- Top of a model rover's hold. It ties the side walls together, carries two hinged lids and leaves a way in for an eraser of 20 × 30 mm.
- Datum: middle of the walls' front line; x sideways, y rearwards, in mm.
- Walls: 3 mm thick, outer faces at x = ±17.5. Their tabs are 3.1 wide at y = 10.3 and 3.9 wide at y = 37.2.
- Back plate: 3 mm thick, under the roof from y = 46.7 to 49.7.
- Bonnet: a tongue 27.8 wide comes up to the front line from ahead.
- Four hinge rings, 3 mm thick, stand at x = ±14.6, y = 4.35 and 45.55. Each has a foot 4.7 long in y.
- Loads: a hand pressing with 25 N; 2.5 N of lift at a ring.
- Sheet varies by 0.1 mm. Dry rooms, no glue.
- Needed: 20,000 a year.

The opening competes with the hinge rings for width. At 24.2 × 34 mm it passes the eraser with about 4 mm to spare each way and leaves side rails 5.4 mm wide, or 2.4 mm beside the wall notches. Its corners have 1.5 mm radii.

The ring slots are 4.6 × 3.1 mm. They pinch the foot by 0.1 mm along its length and leave room for the thickest sheet across it. Outside each slot 1.35 mm of wood remains, and 1.85 mm behind the rear ones. These are the thinnest places, so the rings must be pressed in straight.

Notches 3 mm deep in the side edges take the wall tabs, also 0.1 mm tight. In front, two ears reach 1.8 mm past the front line on either side of the bonnet's tongue, with 0.2 mm of play at each.

Everything is open profile or slot, so a laser cuts the roof complete from 3 mm birch plywood.

The model, in CadQuery:

```python
"""Roof. The brief's datum, the middle of the walls' front line, lies at y = -7.2 here."""

import cadquery as cq

T = 3.0  # sanded three-ply, gauged for each batch
GRADE = 0.1  # the sheets of a batch lie within this of T
PLAY = 0.2
TAB = 3.0
WIDE_TAB = 3.8
HALF = 17.5
WALL_FRONT = -7.2
WALL_BACK = 39.5
EAVE_TABS = [(3.1, TAB), (30.0, WIDE_TAB)]
ROOF_EAR, ROOF_OPENING = -9.0, (24.2, 34.0)
HINGE_Y, HINGE_PITCH = -2.85, 41.2
ROOF_MID = HINGE_Y + HINGE_PITCH / 2
RING_X = 13.1
RING_FOOT = 4.6
TONGUE_HALF = 13.9


def mortises(body, *places, size=(T, T)):
    """Cut a rectangle through the sheet at each place and at its mirror image across x = 0."""
    both_sides = [(side * x, y) for x, y in places for side in (1, -1)]
    return body.pushPoints(both_sides).rect(*size).cutBlind(T)


back = WALL_BACK + T
ear = TONGUE_HALF + PLAY
half_outline = [(ear, WALL_FRONT), (ear, ROOF_EAR), (HALF, ROOF_EAR), (HALF, back)]
roof = (
    cq.Workplane("XY")
    .polyline(half_outline + [(-x, y) for x, y in reversed(half_outline)])
    .close()
    .extrude(T)
)

for y, width in EAVE_TABS:
    roof = mortises(roof, (HALF, y), size=(2 * T, width))
roof = mortises(
    roof,
    (RING_X + T / 2, HINGE_Y),
    (RING_X + T / 2, HINGE_Y + HINGE_PITCH),
    size=(T + GRADE, RING_FOOT),
)

opening = (
    cq.Workplane("XY")
    .center(0, ROOF_MID)
    .rect(*ROOF_OPENING)
    .extrude(T)
    .edges("|Z")
    .fillet(1.5)
)

result = roof.cut(opening)
```
